On a stacker's lifting carriage, each fork's inner side needs backing behind the carriage's upright back plate. Datum: the back plate's rear face (depth behind it) and the floor (z), forks lowered, in mm.

- The fork's heel plate, 12.7 thick, ends flush with the datum face from z 34 to 81, in a notch of the back plate.
- A chain hanger lies overhead, underside at z 300, reaching 132 deep. It is welded to the back plate along its lower edge.
- A yoke bar lies against the datum face over the notch, 25.4 deep, from z 87 to 138. It is welded to the flank of this plate and joins it to the roller plate behind the fork's outer heel.
- The fixed mast's base has its edge at depth 32 and stands from z 78 to 97. It must never be touched.
- Worst load, 1,400 kg set 100 off centre: one fork bends with 6.2 kN m, of which this side takes half, 3.1 kN m.
- 400 a year, two to a truck.

The heel pushes backward at the foot, so the plate stands edge-on exactly behind it, equally thick: 12.7 mm S355, laser cut and welded to heel, back plate, yoke bar and hanger.

Above the mast base it is 70 mm deep. Even alone it would carry the 3.1 kN m there at 3.1 kN m / 10.4 cm³ = 300 MPa, below the yield of 355.

The mast base forces the foot to be shallow, 25.4 mm. A sloping knee with a 20 mm radius leads from one depth to the other and passes the base's corner by nearly 6 mm. The foot is the weak place: alone it would see 3.1 kN m / 1.37 cm³ = 2,270 MPa, over six times the yield. It depends on the back plate and the yoke bar to share the moment, and is to be tested under load.

The upper corner at the back plate is cut off by 10 mm, to clear the hanger's weld.

The part in CadQuery (millimetres):

```python
"""Web plate. Stands behind a fork's inner heel, and reaches up to the chain hanger; its corner clears the hanger's weld.

Drawn with x toward the forks and y up from the floor. The back plate's rear face is x = 140, so the depth behind it is 140 - x."""

import cadquery as cq

T13 = 12.7
T25 = 25.4
BACK_Y = 140
BACK_Z = (34, 352)
HANGER_Z = 300
BRACE_Y = BACK_Y - T25
BRACE_REAR = 70
BRACE_KNEE = (103, 135)
BRACE_SNIPE = 10


def corner(x, y):
    return cq.selectors.NearestToPointSelector((x, y, T13 / 2))


result = (
    cq.Workplane("XY")
    .polyline([(BRACE_Y, BACK_Z[0]), (BACK_Y, BACK_Z[0]), (BACK_Y, HANGER_Z - BRACE_SNIPE), (BACK_Y - BRACE_SNIPE, HANGER_Z), (BRACE_REAR, HANGER_Z),
               (BRACE_REAR, BRACE_KNEE[1]), (BRACE_Y, BRACE_KNEE[0])])
    .close()
    .extrude(T13)
    .edges(corner(BRACE_Y, BACK_Z[0])).fillet(10)
    .edges(corner(BRACE_REAR, BRACE_KNEE[1])).fillet(30)
    .edges(corner(BRACE_Y, BRACE_KNEE[0])).fillet(20)
)
```
